Design the lower cross rail for the end wall of an outdoor storage bench. It ties together two stiles, 18 mm thick and 344 mm apart, and keeps the end wall square when the bench is dragged. Each stile offers a mortise 25.2 × 8.2 and 23 deep, at mid-thickness, centred 127 mm above the ground. The lowest wall slat starts at 157.9, and at least 80 mm must stay clear underneath for air and sweeping. The floor doesn't rest on this rail; it ends 3 mm inside the stiles' inner faces. Two go into every bench, so 12,000 a year.

Nothing rests on this rail, so its joints decide its size. A depth of 50 mm puts it between 102 and 152 above the ground, clear of the slat above and well above the 80 mm asked for. The depth also gives long shoulders against the stiles, which resist racking. At 18 thick it is flush with them and leaves the floor's 3 mm free.

It is moulded from acacia, with 2 mm radii on the long edges, and oiled. The tenons are 25 × 8 × 22, glued. They are 0.2 smaller than the mortise across both faces and 1 mm shorter than its depth, so glue has somewhere to go and the shoulders close. Their ends are chamfered by 1.5 to start easily. Both tenons are central, so the rail can be fitted either way round.

The model, in CadQuery:

```python
"""End bottom rail. X runs along it and Y up; the origin is its middle, 127 mm above the ground."""

import cadquery as cq

DEPTH = 480
EASE = 2  # radius on the long edges of all wood
FRAME_W, FRAME_T = 50, 18  # rails, uprights, stiles and lid members
TENON_L, TENON_W, TENON_T = 22, 25, 8  # round-edged, so that it fills its mortise
LEAD_IN = 1.5  # chamfer on the tenons' ends and round the slats' mortises
INSIDE_W = DEPTH - 2 * FRAME_T
END_SPAN = INSIDE_W - 2 * FRAME_W


def stick(length, width, thickness):
    return cq.Workplane("XY").box(length, width, thickness).edges("|X").fillet(EASE)


def tenons(span, inward=0):
    """Both tenons of a member, set by inward toward +Y."""
    return (
        cq.Workplane("YZ", origin=(span / 2, inward, 0))
        .slot2D(TENON_W, TENON_T)
        .extrude(TENON_L)
        .faces(">X")
        .edges()
        .chamfer(LEAD_IN)
        .mirror("YZ", union=True)
    )


span = END_SPAN
inward = 0

result = stick(span, FRAME_W, FRAME_T).union(tenons(span, inward))
```
